Two of these roll a 10 kg drone, so 120 are needed a year. Each swings 20 degrees both ways on three pinned hinge points with 2.5 mm shanks that go in 14 mm, 200 mm apart, in an opening 488 mm long whose fixed face stands 0.75 mm ahead of the hinge axis. In line with it, the wing's flat underside is 5 mm below the axis, its top is 6.4 mm above and falls aft at 10.7 degrees, and the trailing edge is 51.5 mm behind; a horn glued underneath pulls with up to 40 N, 15 mm below the axis, outdoors in sun and showers.

The opening has one section from end to end, so a plain strip fills it: spruce trailing-edge stock, sawn to 485 mm, drilled and painted. It is light, stiff along the grain, and can be remade with a saw. Being the same at both ends, it fits either wing.

The strip tapers from about 11 mm near the hinge to 1.7 at the trailing edge, thick enough not to chip. Its front face is 0.75 mm behind the axis and bevelled above and below. At 20 degrees the lower corner comes to 0.1 mm ahead of the axis and the upper to 0.2, both short of the fixed face. A square front would reach 1.0 mm below and more above, and jam.

The hinge holes are 2.6 mm, 15 deep from the axis, with room for glue round the shanks.

The model, in build123d:

```python
"""Aileron."""

from build123d import *

FOIL = [(1, 0), (0.08, 0), (0, 0.028), (0.06, 0.074), (0.165, 0.096), (0.33, 0.102), (0.565, 0.082)]
TAIL_RUN = 9.2
AILERON_L = 485
AILERON_CHORD = 51.5
HINGE_GAP, HINGE_D, HINGE_L = 0.75, 2.5, 14
AILERON_HINGES = (-200, 0, 200)
SERVO = (30, 29, 10)
SERVO_FACE = SERVO[2] / 2
ALONG_X = Rot(0, 90, 0)
TAIL_SLOPE = FOIL[-1][1] / (1 - FOIL[-1][0])


def wing_top(x):
    """Height of the wing's top over the aileron's hinge line, x ahead of it."""
    return (AILERON_CHORD + TAIL_RUN + x) * TAIL_SLOPE - SERVO_FACE


AILERON_SECTION = [(-AILERON_CHORD, -SERVO_FACE), (-1.7, -SERVO_FACE), (-HINGE_GAP, -1.8), (-HINGE_GAP, 1.8),
                   (-2, wing_top(-2)), (-AILERON_CHORD, wing_top(-AILERON_CHORD))]
section = AILERON_SECTION

with BuildPart() as strip:
    with BuildSketch(Plane.XZ):
        Polygon(*section, align=None)
    extrude(amount=AILERON_L / 2, both=True)
    with Locations(*[Pos(0, y, 0) * ALONG_X for y in AILERON_HINGES]):
        Hole(HINGE_D / 2 + 0.05, HINGE_L + 1)

result = strip.part
```
